A steel beam locks into the cubicle's posts and takes the thrust when the breaker truck is screwed in. Its left end needs a plate that holds two sliding lock pins; 300 a year.

Take x inward from the beam's end, y back from its front face, z from its mid-height. The beam is a channel, open to the rear and 60 mm deep, of 4 mm sheet, with flanges inside at z ±63.5. Each flange has a notch in its end, 4.5 mm long, from y 25.5 to 42.35. M8 screws come through the front at x 35, z ±48.5. The post is only 2.5 mm beyond the beam's end.

The 14 mm pins pass at y 30, z -17.5 and 44.5, in guide sleeves welded inside the plate.

Cranked against a stop, the screw thrusts with 7.3 kN, 404 mm from this end of the 1,100 mm beam. This end takes 7.3 x 696 / 1,100 = 4.6 kN, pushing the plate rearward. The screws must not carry it.

The thrust must go from the pins into the beam's flanges, so the plate has a tenon at top and bottom, 16 mm wide, that enters the notches. They have 0.35 mm of play behind them, so the screwed tabs need give only that much before the tenons bear.

The pins sit above the middle, so the upper tenon takes 60 % of 4.6 kN. On 4 x 4 mm that is 2,780 / 16 = 174 MPa. S355 leaves a factor of two.

Plate and tenons are laser cut from one 4 mm sheet, together with two tabs that fold inward behind the beam's front. These only keep the plate on; each has a 9 mm hole for a screw, with its nut welded behind. Nothing stands out past the beam's end, where the post is close.

The pins' holes are 14.8 mm, wider than the pins, so the welded sleeves do the guiding. The plate is 125 mm high between the flanges, which leaves 1 mm at each side for fitting. Four 4 mm holes are in its corners.

The model, in OpenSCAD:

```openscad
// End plate left.

$fn = 96;
eps = 0.01;

CLEAR_8 = 9;
BEAM_L = 1100;
BEAM_DEPTH = 60;
BEAM_T = 4;
BEAM_Z = [540, 675];
BEAM_MID = (BEAM_Z[0] + BEAM_Z[1]) / 2;
BEAM_END = BEAM_L / 2;
END_SCREW_X = 515;
END_SCREW_Z = [559, 656];
// in the corners of each end plate
END_HOLE_D = 4;
END_HOLE_PITCH = [30, 112];
END_HOLE_Y = 38;
TENON_Y = [26, 42];
LOCK_Y = 30;
LOCK_Z = [590, 652];
LOCK_D = 14;
LOCK_BORE = LOCK_D + 0.3;

t = BEAM_T;
low = END_SCREW_Z[0] - BEAM_MID;
high = END_SCREW_Z[1] - BEAM_MID;

function polar(r, angle, centre = [0, 0]) = centre + r * [cos(angle), sin(angle)];

module span(u0, u1, v0, v1, r = 0) {
    translate([u0 + r, v0 + r])
        if (r > 0)
            offset(r = r) square([u1 - u0 - 2 * r, v1 - v0 - 2 * r]);
        else
            square([u1 - u0, v1 - v0]);
}

// The section of a tab t thick, bent with inside radius r.
module folded(t, r, x_end, y_end) {
    centre = [-t - r, 2 * t + r];
    polygon(concat(
        [[x_end, t]],
        [for (i = [0:24]) polar(r + t, -90 + i * 90 / 24, centre)],
        [[0, y_end], [-t, y_end]],
        [for (i = [0:24]) polar(r, -i * 90 / 24, centre)],
        [[x_end, 2 * t]]
    ));
}

// The plate's face, drawn in (y, z).
module plate_outline() {
    difference() {
        union() {
            span(3 * t + 3, BEAM_DEPTH, low - 14, high + 14, 2);
            span(TENON_Y[0], TENON_Y[1], BEAM_Z[0] - BEAM_MID, BEAM_Z[1] - BEAM_MID);
        }
        for (z = LOCK_Z)
            translate([LOCK_Y, z - BEAM_MID]) circle(d = LOCK_BORE + 0.5);
        for (i = [-1, 1], j = [-1, 1])
            translate([END_HOLE_Y + i * END_HOLE_PITCH[0] / 2, j * END_HOLE_PITCH[1] / 2])
                circle(d = END_HOLE_D);
    }
}

module tab(z, below, above) {
    difference() {
        translate([0, 0, z - below])
            linear_extrude(below + above) folded(t, t, -46, 20);
        translate([END_SCREW_X - BEAM_END, t - eps, z])
            rotate([-90, 0, 0]) cylinder(d = CLEAR_8, h = t + 2 * eps);
    }
}

// x = 0 is the beam's end. Two tabs lie behind the beam's face.
//
// The tabs only keep it on: two tenons lead the lock pins' thrust, 4.6 kN at most, into the beam's flanges, and bear 175 MPa.
module end_plate_right() {
    translate([-t, 0, 0])
        rotate([90, 0, 90]) linear_extrude(t) plate_outline();
    tab(low, 11, 15);
    tab(high, 29, 11);
}

mirror([1, 0, 0]) end_plate_right();
```
